A stainless spray tube, 40 mm outside with a 2 mm wall, is open at both ends. Close them. Soap and metal fines settle inside, so a service man must be able to open each end and push a brush through; give him at least 15 mm clear. The end piece may reach 15 mm beyond the tube and must not be wider than it.

Pressure is 2.5 bar at worst, when the jets are blocked. The emulsion is at 40 °C and also sprays the outside. The tube is welded up with its other fittings before it is painted. Two per machine, 80 a year.

Each end gets a threaded ring, welded on, and a standard screw plug. A cap screwed over the tube would be wider than the tube, and a thread in its 2 mm wall would leave little more than half of it.

The ring is 304, like the tube, so the weld stays rustproof. It is drilled, tapped and parted from 40 mm bar, whose skin is already the right outside size.

The thread is M20 × 1.5. With the plug out, its core leaves more than 18 mm for the brush. A length of 10 mm takes a common socket plug flush, so nothing sticks out, and stays inside the 15 mm allowed.

Strength is no issue. At 2.5 bar the whole end sees 0.25 × π/4 × 36² = 254 N, shared by a weld all round the tube.

The model, in CadQuery:

```python
"""Spray bar end."""

import cadquery as cq

SPRAY_D = 40
SPRAY_END_T = 10
SPRAY_PLUG = (20, 1.5)

bore = SPRAY_PLUG[0]
outside = SPRAY_D
length = SPRAY_END_T

result = cq.Workplane("XY").circle(outside / 2).circle(bore / 2).extrude(length)
```
